Two upright walls of a gripper's housing stand 22 mm apart with a moving crosshead between them. Design the piece that ties them together at the top and keeps flash out of the middle of the slot. Datum: top of the housing on the centre line; y rearward.

- Walls: inner faces at y = ±11 mm. The rear one has a seat 65 mm wide and 8 mm deep, running back to y = 49 mm.
- Two M8 screws cross from the front wall into the rear one at x = ±21.5 mm, 17.5 mm down.
- The crosshead rises to 26 mm below the top. On its centre stands a screw head, 13 mm across and 8 mm high.
- Fingers swing in to x = ±38 mm.
- It goes in from above, after the crosshead and fingers.
- Hot flash and spray; keep it light.
- 150 needed a year.

A spacer between the walls lets the two screws clamp them without bending them inward. The foot is 21.94 mm thick, so it drops into the 22 mm slot and the walls close on it by only 0.06 mm.

It reaches 23.5 mm down. That takes in the screws, through 8.4 mm holes, and stops 2.5 mm above the crosshead at the top of its stroke. A notch 26 mm wide and 9 mm high clears the crosshead's screw head by 3.5 mm. The width of 64.8 mm fits the seat with 0.2 mm of play and stays over 5 mm from the fingers.

An 8 mm plate runs back over the rear seat, sets the height and finishes flush with the housing. I mill it from 6061-T6, the body from the front and the plate from the rear, and anodise it.

CAD program (build123d, mm):

```python
"""Bridge. Spaces the walls and closes the slot. Origin: on its top, on the housing's centre line."""

from build123d import *

LEAD_IN = 0.5
M8_CLOSE = 8.4
HOUSING_H = 109
FLANGE_DEPTH = 98
SLOT = 22
PAD_W = 65
PIVOT_H = 91.5
TIE_X = 21.5
CORNER_R = 6.5
FLANGE_Y = FLANGE_DEPTH / 2
BRIDGE_PLATE, BRIDGE_H, BRIDGE_PLAY, BRIDGE_FIT = 8, 23.5, 0.2, 0.06  # its foot leaves the crosshead room for a long stroke
NOTCH_W, NOTCH_H = 26, 9  # over the crosshead's screw
BRIDGE_T = SLOT - BRIDGE_FIT


def both_sides(half):
    return half + [(-u, *rest) for u, *rest in half[::-1]]


BRIDGE_OUTLINE = both_sides([(NOTCH_W / 2, NOTCH_H - BRIDGE_H, CORNER_R), (NOTCH_W / 2, -BRIDGE_H), ((PAD_W - BRIDGE_PLAY) / 2, -BRIDGE_H), ((PAD_W - BRIDGE_PLAY) / 2, 0)])


def profile(corners, plane=Plane.XY):
    """A sketch through corners, rounded where they have a radius."""
    with BuildSketch(plane) as sketch:
        with BuildLine():
            Polyline(*[corner[:2] for corner in corners], close=True)
        make_face()
        for u, v, radius in (corner for corner in corners if len(corner) == 3):
            fillet(sketch.vertices().sort_by_distance((u, v, 0))[0], radius)
    return sketch.sketch


def front(y):
    """The plane of x and z at y, facing the front."""
    return Plane.XZ.offset(-y)


with BuildPart() as bridge:
    extrude(profile(BRIDGE_OUTLINE, Plane.XZ), BRIDGE_T / 2, both=True)
    for face in bridge.faces().filter_by(Plane.XY).group_by(Axis.Z)[0]:
        chamfer(face.edges().filter_by(Axis.X), LEAD_IN)
    Box(PAD_W - BRIDGE_PLAY, FLANGE_Y, BRIDGE_PLATE, align=(Align.CENTER, Align.MIN, Align.MAX))
    with Locations(front(-SLOT / 2)), Locations((-TIE_X, PIVOT_H - HOUSING_H), (TIE_X, PIVOT_H - HOUSING_H)):
        Hole(M8_CLOSE / 2)

result = bridge.part
```
